Two tie-off cleats sit on top of the crane model's boom, so we need 6,000 a year. They are scale details, but thumbs push on them each time the boom is raised.

The boom's top is flat for 9.4 mm each side of its centre line. For each cleat there are two 1.6 mm holes, 6.8 mm each side of that line, through a 1.2 mm wall. Another tube slides inside, so nothing may come through.

The 0.5 mm hoist rope runs lengthwise, close above the tube. An eye at the tube's front end keeps it within 1.5 mm of the centre line there, but it winds across a wide drum behind the boom. With the boom level it can therefore lie up to 4 mm off centre at the front cleat and 6 mm at the rear one. It may brush the cleat but mustn't be held by it. The cleat has to match the boom's paint.

Small upright horns that get pushed by thumbs, and the same paint as the boom, point to a zinc die casting.

A base plate 18 × 7 mm spans the flat top and is only 0.9 mm thick, so that the rope passes over it. Two horns, 3.5 mm long and 1.6 mm thick, stand 2.5 mm above the plate. They are 10 mm apart, so the rope passes between them at the front cleat. At the rear one it can rub against a horn or lie on top of it. The horns taper upward and have no overhang, so the rope slides along them and lifts off freely.

Under the plate two 1.5 mm pegs fit the holes. At 1.1 mm long they end inside the 1.2 mm wall. They take the sideways push, and glue under the plate keeps it down. Horns and pegs point along one direction, so the die needs no slides.

The model, in FreeCAD:

```python
"""Cleat. X points up from the boom's top, Y across the boom and Z along it."""

import math

import FreeCAD as App
import Part
from FreeCAD import Vector

STUD = 1.5
STUD_L = 1.1
SIDES = (-1, 1)
CLEAT_Y = 6.8

result = Part.makeBox(0.9, 18, 7, Vector(0, -9, -3.5))
result = result.makeFillet(1, [e for e in result.Edges if e.BoundBox.XLength > 0.5])

inset = 2.5 * math.tan(math.radians(3))
bar = Part.makeWedge(
    -1.75, 0, -0.8, -0.8 + inset, -1.75 + inset,
    1.75, 2.5, 0.8, 0.8 - inset, 1.75 - inset,
)
bar.rotate(Vector(0, 0, 0), Vector(0, 0, 1), -90)
bars = [bar.translated(Vector(0.9, s * 6.75, 0)) for s in SIDES]

studs = [
    Part.makeCylinder(STUD / 2, STUD_L, Vector(0, s * CLEAT_Y, 0), Vector(-1, 0, 0))
    for s in SIDES
]

result = result.multiFuse(bars + studs).removeSplitter()
Part.show(result)
```
